An encoder socket sits on the moulded rear cover of a servo motor that gets hosed down, and the joint has to hold IP67 at about 90 °C.

Take the centre of the socket's opening as datum. The socket has a locating rim, 8.8 x 4.2 mm, that enters the cover. Round it is a recess whose outer wall measures 12.5 x 7.9; closed against the cover's flat, it is 1.2 mm high. Both faces are moulded plastic, so expect some sink and waviness. Two 1.6 mm thread-forming screws in plastic hold the socket, at (-8.4, -2.6) and (8.4, 2.6). They lie outside the recess and must not be overloaded. 200,000 a year.

Moulded faces are less flat than machined ones, so this seal needs generous squeeze: 1.6 mm high in a 1.2 mm recess, or 25 %.

The ring is a small rectangular frame, 9 x 4.4 inside and 11.6 x 7 outside, so its band is 1.3 wide. It slips over the locating rim with 0.1 a side, and the rim keeps it centred. Outside it, 0.45 mm stays free for the rubber to spread.

All edges are rounded to 0.58, which makes the section nearly oval. It then fills about 80 % of the recess when closed, and the first contact is a narrow line. Both spare the two small screws, whose threads are only plastic.

Nitrile, peroxide-cured for 120 °C, suits water and oil mist. The frame is pressed in a plain two-plate mould.

The part in build123d (millimetres):

```python
"""Encoder gasket."""

from build123d import *

seal_t = 1.6
seal_land = 1.3
signal_window = (9, 4.4, 1)


def frame_outline(size, outer, inner):
    """A band round a window, from inner to outer beyond its edge."""
    length, width, r = size
    with BuildSketch() as band:
        RectangleRounded(length + 2 * outer, width + 2 * outer, r + outer)
        RectangleRounded(length + 2 * inner, width + 2 * inner, max(r + inner, 0.2), mode=Mode.SUBTRACT)
    return band.face()


face = frame_outline(signal_window, seal_land, 0)
width = seal_land
height = seal_t

with BuildPart() as gasket:
    extrude(face, amount=height, dir=(0, 0, 1))
    fillet(gasket.edges().group_by(Axis.Z)[0] + gasket.edges().group_by(Axis.Z)[-1], 0.45 * width)

result = gasket.part
```
